A rotating spindle must push a valve's PTFE diaphragm down with 540 N and pull it up with about 100 N, and this sliding stem passes on the force but not the rotation. With zero at the stem's end face on the 14 mm poppet, and the valve at mid-stroke, an M6 stud enters 11.5 mm, threaded from 3 mm up; the web arches 1.9 mm high between 14 and 35 mm diameter and needs backing at 7 bar, which the guide's curved roof gives it from about 26 mm outwards; an 18 mm guide bore runs from 10.9 to 19.2 mm, under it a 26 mm wide hollow, and over it a passage 11.7 mm between flats and 17.2 mm across its rounded sides, up to 24.2 mm. The spindle's domed head, 11 mm across and 2.5 mm high, has its tip at 24.6 mm, with an 8 mm waist above it and a collar at 30.1 mm; a 15.5 × 1.5 mm O-ring seals the guide over ±1.5 mm of travel, in fumes, and 5,000 stems are made a year.

The stem slides, seals and stands fumes, so it is PVDF, turned from rod, with flats and slot milled in one set-up to keep them square to each other.

The body is 17.9 mm in the 18 mm guide, with the O-ring groove at 14 mm, 20% squeeze, which stays inside the bore over the whole travel. Above 17 mm, flats 11.5 mm apart stop it turning.

The spindle's head enters a T-slot from the side. The slot is 11.5 mm wide and 2.7 mm high, with its floor at 24.6 mm. The lips above are 2.3 mm thick and 11.5 mm long, so 100 N shears them at 2 MPa. The top, at 29.6 mm, clears the collar.

At the bottom a 25.6 mm foot, curved underneath, lies just behind the web and backs its inner part; the guide's roof backs the rest. The M6 hole is 13.5 mm deep, so the stud cannot bottom.

The model, in OpenSCAD:

```openscad
// Compressor.

$fn = 96;

WALL = 3;
CHAMBER_R = 17.5;
POPPET_R = 7;
WEB_ROOT = 0.8;
ARCH_R = 8.2;
ARCH_X = (POPPET_R + CHAMBER_R) / 2;
ARCH_H = ARCH_R - sqrt(pow(ARCH_R, 2) - pow(ARCH_X - POPPET_R, 2));
STUD_D = 6;
SHANK_L = 3;
SHANK_HOLE = 6.3;
FOOT_R = 12.8;
FOOT_GAP = 0.8;
BACKING_R = 13;
GUIDE_D = 18;
STEM_RING_H = 14;
GLAND_W = 2.15;
GLAND_H = 1.2;
RUN = 0.1;
PLAY = 0.2;
COMPRESSOR_H = 29.6;
COMPRESSOR_AF = 11.5;
FLATS_H = 17;
STUD_HOLE_L = 13.5;
FOOT_T = 5.5;
SLOT_Z = 24.6;  // T-slot
SLOT_PLAY = 0.5;
HEAD_D = 11;
HEAD_H = 2.5;
WAIST_D = 8;

eps = 0.01;

// Foot's rim and arched underside, open towards the top
module underside() {
    root = [POPPET_R, 0];
    edge = [FOOT_R, ARCH_H + FOOT_GAP];
    chord = edge - root;
    rise = sqrt(pow(BACKING_R, 2) - pow(norm(chord) / 2, 2));
    centre = (root + edge) / 2 + [chord[1], -chord[0]] / norm(chord) * rise;

    offset(r = WEB_ROOT) offset(delta = -WEB_ROOT)
        difference() {
            translate([-FOOT_R, 0])
                square([2 * FOOT_R, COMPRESSOR_H + FOOT_R]);
            translate(centre)
                circle(r = BACKING_R, $fn = 360);
        }
}

module section() {
    r = (GUIDE_D - RUN) / 2;

    difference() {
        intersection() {
            underside();
            polygon([
                [0, -1], [FOOT_R + 1, -1], [FOOT_R + 1, FOOT_T], [r, FOOT_T],
                [r, FLATS_H - 0.5], [r - 0.5, FLATS_H],
                [r - 0.5, COMPRESSOR_H - 0.5], [r - 1, COMPRESSOR_H],
                [0, COMPRESSOR_H]
            ]);
        }
        translate([GUIDE_D / 2, STEM_RING_H])
            square([2 * GLAND_H, GLAND_W], center = true);
    }
}

// Box centred in x and y that stands on z = 0
module upright_box(x, y, z) {
    translate([-x / 2, -y / 2, 0])
        cube([x, y, z]);
}

module compressor() {
    difference() {
        rotate_extrude()
            section();

        // Stud and shank holes
        translate([0, 0, -eps]) {
            cylinder(d = STUD_D, h = STUD_HOLE_L + eps);
            cylinder(d = SHANK_HOLE, h = SHANK_L + 0.5 + eps);
        }

        // Flats
        for (side = [-1, 1])
            translate([side * (COMPRESSOR_AF + WALL) / 2, 0, FLATS_H])
                upright_box(WALL, GUIDE_D, COMPRESSOR_H);

        // T-slot
        translate([0, 0, SLOT_Z]) {
            upright_box(GUIDE_D, HEAD_D + SLOT_PLAY, HEAD_H + PLAY);
            upright_box(GUIDE_D, WAIST_D + SLOT_PLAY, COMPRESSOR_H);
        }
    }
}

compressor();
```
